- A teacher takes this off to change a robot's battery, with one hand tool.
- It shuts a 70.2 × 57 mm opening in the robot's floor from below and carries the pack, which lies on it: 155 g, or 15 N in a hard landing, plus the push of a foam pad.
- Datum: the opening's middle, with the 57 mm side along y.
- The floor is 1.2 mm sheet. M3 threads can be set in it anywhere, with centres at least 5 mm from an edge.
- Keep clear of screw heads, up to 5.6 mm across, at (±28, -36) and (±43, 0), and of a loudspeaker grille whose holes start at y = 35.8 and spread to x = ±15.
- Children handle the robot, so edges and corners count.
- Volume: 600 a year.

The pack lies flat on the cover, so the cover can be flat too: 1.2 mm 5052, laser-cut, tumbled and powder-coated, with no fold.

It is 76.2 × 63 mm and laps the opening by 3 mm all round. A lap wide enough for the cover's own screws would run into the two screw heads in front. The screws therefore sit in separate ears, 10 mm wide, at 34.5 mm from the middle. That puts the threads 6 mm from the opening's edge.

Three screws hold the plate at three points round its load and are quicker to undo than four. The single front ear lies on the middle line, between the two screw heads. At the rear a middle ear would cover part of the grille, so there are two, at x = ±27, one on each side of it.

Holes of 3.4 mm give the M3 screws some play. The main corners are rounded to 4 mm and the roots of the ears to 1.5 mm.

The model, in CadQuery:

```python
"""Battery cover. Shuts the hatch in the lower plate and holds the pack up against its pad"""

import cadquery as cq

THIN = 1.2
CORNER = 1.5  # on sheet corners that a hand can touch
M3_CLEAR = 3.4
PACK_L = 69
CELL_D = 18.6
CLAMP_PLAY = 0.6
CLAMP_IN, CLAMP_SIDE = PACK_L / 2 + CLAMP_PLAY, 1.5 * CELL_D + CLAMP_PLAY  # half the bay, and half the hatch under it
COVER_LAP, COVER_CORNER, COVER_EAR, COVER_SCREW_X, COVER_SCREW_OUT = 3, 4, 10, 27, 6


COVER_SPOTS = [(0, -CLAMP_SIDE - COVER_SCREW_OUT), *[(side * COVER_SCREW_X, CLAMP_SIDE + COVER_SCREW_OUT) for side in (1, -1)]]  # from the pack's middle

half_x, half_y = CLAMP_IN + COVER_LAP, CLAMP_SIDE + COVER_LAP

ears = (
    cq.Workplane("XY")
    .pushPoints([(x, y / 2) for x, y in COVER_SPOTS])
    .slot2D(CLAMP_SIDE + COVER_SCREW_OUT + COVER_EAR, COVER_EAR, 90)
    .extrude(THIN)
)

cover = (
    cq.Workplane("XY")
    .box(2 * half_x, 2 * half_y, THIN, centered=(True, True, False))
    .edges("|Z")
    .fillet(COVER_CORNER)
    .union(ears)
)
cover = (
    cover.edges("|Z")
    .filter(lambda e: abs(e.Center().y) < half_y + 1 and abs(e.Center().x) < half_x - COVER_CORNER - 1)
    .fillet(CORNER)
)
cover = (
    cover.faces(">Z")
    .workplane(origin=(0, 0, THIN))
    .pushPoints(COVER_SPOTS)
    .hole(M3_CLEAR)
)

result = cover
```
